A laboratory gripper holds microplates by their sides between two fingers; this is the right one. Lengths are from the gripper's axis toward the plate, widths outward from the middle of the finger's jaw.

The jaw ends in a post 5.5 x 18 mm, long side across, centred 14 mm behind the axis, with M3 threads 5 mm either side of its middle. The gripper's cover is 3.5 mm above the post's end.

Two soft pads, 8 x 7 and 3 mm thick, are bonded on at 94 and 128 mm. Their faces must stand 53.1 mm out, with their middles 2.75 mm below the post's end. Motor and spring press with up to 34 N, and both pads must bear on the plate. Plan for 150 a year, plus spares.

Stiffness rules here: as the finger bends, its outer pad leaves the plate first. The finger is milled from 10 mm plate of 7075-T6, down to 6 mm behind the toe, and is widest where the moment is largest: 18 mm at the heel, 11 at the root and 8.5 along the shank. Where the shank begins, 34 N at 64 mm gives 34 x 64 / 72 = 30 MPa, so strength is no concern.

The outer pad's seat stands 0.05 mm farther in than the inner one. That makes up for part of the splay, and the soft pads take the rest.

At the toe the finger is 8.5 mm deep, which gives the 7 mm high pads a full face to bond to.

A 20 mm wide tongue reaches back under the jaw's post. A groove 1.5 mm deep and 5.56 mm wide fits the post and sets the finger square. Along the groove the finger could slide, so the two countersunk M3 screws clamp it and their heads set how far out it stands. The top face stays 2 mm below the cover.

The model, in FreeCAD:

```python
"""Right finger. x = 0 is the gripper's axis, y = 0 the middle of the jaw, with outward toward -y; z = 0 is the gripper's top, 50.5 mm above the post's end."""

import math
import FreeCAD as App
import Part
from FreeCAD import Vector

JAW_STROKE = 26.15
CLEAR = {2: 2.4, 2.5: 2.9, 3: 3.4, 4: 4.5, 5: 5.5, 6: 6.6}
SUNK_HEAD = 2.24  # ISO 10642 head, in thread diameters
BASE_D = 178
FINGER_Z = (-55, -49)
FINGER_X = (-24, 133)
FINGER_TOE = (89, -57.5)
PAD_X = (94, 128)
PAD_T = 3
JAW_SHUT = 40
FINGER_W, ROOT_W, ROOT_END, HEEL_W, TOE_W, TONGUE_W = 8.5, 11, 42, 18, 7, 20
TOE_IN = 0.05  # of the outer pad: it makes up for part of the finger's splay, and the soft pads take the rest
JAW_X = 14
JAW_POST = (5.5, 18)
JAW_SCREW_PITCH = 10


def row(count, pitch, middle=0):
    return [middle + pitch * (k - (count - 1) / 2) for k in range(count)]


FINGER_SCREWS = [(JAW_X, y) for y in row(2, JAW_SCREW_PITCH)]
FINGER_REACH = JAW_SHUT + JAW_STROKE / 2  # from the jaw's middle to the pad's face
FINGER_OUT = FINGER_REACH + PAD_T + TOE_W
PAD_FACES = (FINGER_OUT - TOE_W, FINGER_OUT - TOE_W - TOE_IN)


def oblong(x0, x1, y0, y1, radius=0.0):
    return shape((x0, y0, radius), (x1, y0, radius), (x1, y1, radius), (x0, y1, radius))


def shape(*points):
    """A polygon; a third number rounds that corner."""
    corners = []
    for before, p, after in zip([points[-1], *points[:-1]], points, [*points[1:], points[0]]):
        corner = Vector(p[0], p[1], 0)
        if len(p) > 2 and p[2] > 0:
            u = (Vector(before[0], before[1], 0) - corner).normalize()
            v = (Vector(after[0], after[1], 0) - corner).normalize()
            half = u.getAngle(v) / 2
            setback = p[2] / math.tan(half)
            inward = (u + v).normalize() * (p[2] / math.sin(half) - p[2])
            corners.append((corner + u * setback, corner + inward, corner + v * setback))
        else:
            corners.append((corner,))
    edges = []
    for a, b in zip(corners, [*corners[1:], corners[0]]):
        if len(a) > 1:
            edges.append(Part.Arc(*a).toShape())
        edges.append(Part.LineSegment(a[-1], b[0]).toShape())
    return Part.Face(Part.Wire(edges))


def slab(face, z0, z1):
    return face.translated(Vector(0, 0, z0)).extrude(Vector(0, 0, z1 - z0))


def sunk(d, face, through, at):
    """Countersunk clearance holes from the face up to the other side."""
    head, small = round(SUNK_HEAD * d, 1), CLEAR[d]
    tools = []
    for x, y in at:
        base = Vector(x, y, face)
        tools.append(Part.makeCylinder(small / 2, through - face, base))
        tools.append(Part.makeCone(head / 2, small / 2, (head - small) / 2, base))
    return tools


side = -1

(tail, tip), toe, middle, end = FINGER_X, FINGER_TOE[0], sum(PAD_X) / 2, -JAW_POST[1] / 2
heel, root, shank = (FINGER_OUT - wide for wide in (HEEL_W, ROOT_W, FINGER_W))
near, far = side * JAW_X - TONGUE_W / 2, side * JAW_X + TONGUE_W / 2
tongue = [(near, end, 2), (far, end, 2)]
back = [*tongue, (far, heel, 4), (-tail, heel, 2), (-tail, root, 4)]
front = [(ROOT_END, root), (ROOT_END + 5, shank, 8), (toe - 5, shank), (toe - 2, PAD_FACES[0], 4), (middle - 6, PAD_FACES[0]), (middle + 6, PAD_FACES[1]), (tip, PAD_FACES[1])]
plan = shape(*((p[0], side * p[1], *p[2:]) for p in [(tail, FINGER_OUT, 2), *back, *front, (tip, FINGER_OUT, 4)]))

part = slab(plan, *FINGER_Z)
toe_block = slab(plan, FINGER_TOE[1], FINGER_Z[0]).common(slab(oblong(toe, tip, -BASE_D, BASE_D), FINGER_TOE[1], FINGER_Z[0]))
part = part.fuse(toe_block).removeSplitter()
part = part.cut(slab(oblong(side * JAW_X - JAW_POST[0] / 2 - 0.03, side * JAW_X + JAW_POST[0] / 2 + 0.03, side * (1 - end), side * (end - 5), 2), FINGER_Z[1] - 1.5, FINGER_Z[1]))
for tool in sunk(3, FINGER_Z[0], FINGER_Z[1], [(side * x, y) for x, y in FINGER_SCREWS]):
    part = part.cut(tool)

result = part.removeSplitter()
Part.show(result)
```
